Wanted: a wall that keeps loose leads out of a crawler's gear train. Datum is the floor under the middle axle, at the body's side wall: x along, y inward, z up.

- Gears, 75 mm across the tips: x = 0, ±72, ±144; z = 38.5; y = 2 to 12.
- Pins at x = ±72 end at y = 14. The 15 mm axle ends at x = ±144 reach y = 15. A 30 mm hub at x = 0 runs on to y = 21.
- A motor's bracket begins at y = 15.5.
- A hood at z = 55, from x = -41.5 to 41.5, is put on later and keeps loose leads away from the hub and the room under it.
- Floor threads M3 at x = ±61 and ±153, y = 23, also hold circuit boards, which need 1 mm under them.
- End ledges at x = ±176; lid at z = 74, relieved to 77 over the gears.
- It goes in from above, after gears and axles but before the motors' brackets, and a push by hand must not move it onto the teeth.
- The other side is the same, turned half round. 400 a year.

Between the pins' ends at 14 mm and the motor's bracket at 15.5 there is room for a thin sheet only, so I take 1 mm 5052, which bends well at a 1 mm radius. The wall lies from y = 14.2 to 15.2 and stops 0.3 mm short of floor and lid.

Four feet bend inward under the boards' screws. They need no screws of their own, and their thickness gives the boards their 1 mm. Four tabs bend outward at the top and end 0.3 mm from the side wall, so a push is stopped there. They stand over the meshes, where the gears leave a valley: at the edge of a 30 mm tab the teeth are still 3 mm below.

A 32 mm arch, open to the floor, lets the shield drop over the hub; the hood keeps leads out of this opening. Two 17 mm holes take the axle ends: the shield comes down 1.5 mm further inward, and is then moved out over them. Slits beside each bend keep the sheet from tearing. The shape is symmetrical about x = 0, so one part serves both sides.

The part in CadQuery (millimetres):

```python
"""Gear shield. Its inner face is y = 0 and the floor z = 0; y runs outward, to the side wall, so that y = 0 here is y = 15.2 in the brief. Its feet lie under the drive boards' screws; its tabs reach to the side wall, so that it can't be pushed onto the gears."""

import math

import cadquery as cq

CLEAR = {2: 2.4, 2.5: 2.9, 3: 3.4, 4: 4.5, 5: 5.5, 6: 6.6, 8: 9}
TYRE_D = 215
AXLE_PITCH = 144
AXLE_Z = TYRE_D / 2
CHASSIS_Z = 58
CHASSIS_H = 85
AXLE_H = AXLE_Z - CHASSIS_Z
BAY_W = 82
PAD_H = 11
LEDGE_X = 176
DRIVE_BOARD_X = 107
DRIVE_BOARD_HOLES = [(x, y) for x in (-46, 46) for y in (-18, 18)]
SHIELD_Y, SHIELD_T, SHIELD_BEND, SHIELD_GAP = 25.8, 1, 1, 0.3  # inner face, sheet, inside radius, and its gap to floor, deck and wall
SHIELD_L, SHIELD_H = 2 * LEDGE_X - 2, CHASSIS_H - PAD_H - SHIELD_GAP
SHIELD_FOOT, SHIELD_TAB = (9, 12), (30, BAY_W / 2 - SHIELD_GAP - SHIELD_Y)  # width, and reach from the inner face
SHIELD_SCREWS = [(s * DRIVE_BOARD_X + x, y - SHIELD_Y) for s in (-1, 1) for x, y in DRIVE_BOARD_HOLES if y > 0]
SHIELD_TABS_X = [k * AXLE_PITCH / 4 for k in (-3, -1, 1, 3)]  # over the meshes
SHIELD_ARCH, SHIELD_HOLE = 32, 17  # round the bevel wheel's hub and the end axles' tips


def shield_wall():
    """What stays upright of a gear shield, with the floor at z = 0; it is cut back for the bends of its feet and tabs, with a relief on each side."""
    bend = SHIELD_BEND + SHIELD_T
    axle_z = AXLE_H - PAD_H
    wall = (
        cq.Workplane("XZ")
        .pushPoints([(0, (SHIELD_H + SHIELD_GAP) / 2)])
        .rect(SHIELD_L, SHIELD_H - SHIELD_GAP)
        .extrude(-SHIELD_T)
        .edges("|Y")
        .fillet(2)
    )
    wall = wall.pushPoints([(0, 0)]).slot2D(2 * axle_z + SHIELD_ARCH, SHIELD_ARCH, 90).cutBlind(-SHIELD_T)
    wall = wall.pushPoints([(-AXLE_PITCH, axle_z), (AXLE_PITCH, axle_z)]).circle(SHIELD_HOLE / 2).cutBlind(-SHIELD_T)
    for places, width in (([(x, 0) for x, _ in SHIELD_SCREWS], SHIELD_FOOT[0]), ([(x, SHIELD_H) for x in SHIELD_TABS_X], SHIELD_TAB[0])):
        reliefs = [(x + s * (width + SHIELD_T) / 2, z) for x, z in places for s in (-1, 1)]
        wall = wall.pushPoints(places).rect(width, 2 * bend).cutBlind(-SHIELD_T)
        wall = wall.pushPoints(reliefs).slot2D(2 * (bend + SHIELD_T), SHIELD_T, 90).cutBlind(-SHIELD_T)
    return wall


def shield_flange(plane, reach, width):
    """A bend and its flange, drawn from the outer corner: the wall stands along the plane's +y, and the flange runs along its +x."""
    bend = SHIELD_BEND + SHIELD_T
    outer, inner = (bend - r * math.sqrt(0.5) for r in (bend, SHIELD_BEND))
    return (
        cq.Workplane(plane)
        .moveTo(0, bend)
        .threePointArc((outer, outer), (bend, 0))
        .lineTo(reach, 0)
        .lineTo(reach, SHIELD_T)
        .lineTo(bend, SHIELD_T)
        .threePointArc((inner, inner), (SHIELD_T, bend))
        .close()
        .extrude(width / 2, both=True)
    )


shield = shield_wall()
for x, _ in SHIELD_SCREWS:
    plane = cq.Plane(origin=(x, SHIELD_T, 0), xDir=(0, -1, 0), normal=(-1, 0, 0))
    shield = shield.union(shield_flange(plane, SHIELD_FOOT[1] + SHIELD_T, SHIELD_FOOT[0]))
for x in SHIELD_TABS_X:
    plane = cq.Plane(origin=(x, 0, SHIELD_H), xDir=(0, 1, 0), normal=(-1, 0, 0))
    shield = shield.union(shield_flange(plane, SHIELD_TAB[1], SHIELD_TAB[0]))
shield = shield.cut(cq.Workplane("XY").pushPoints(SHIELD_SCREWS).circle(CLEAR[3] / 2).extrude(SHIELD_T))

result = shield
```
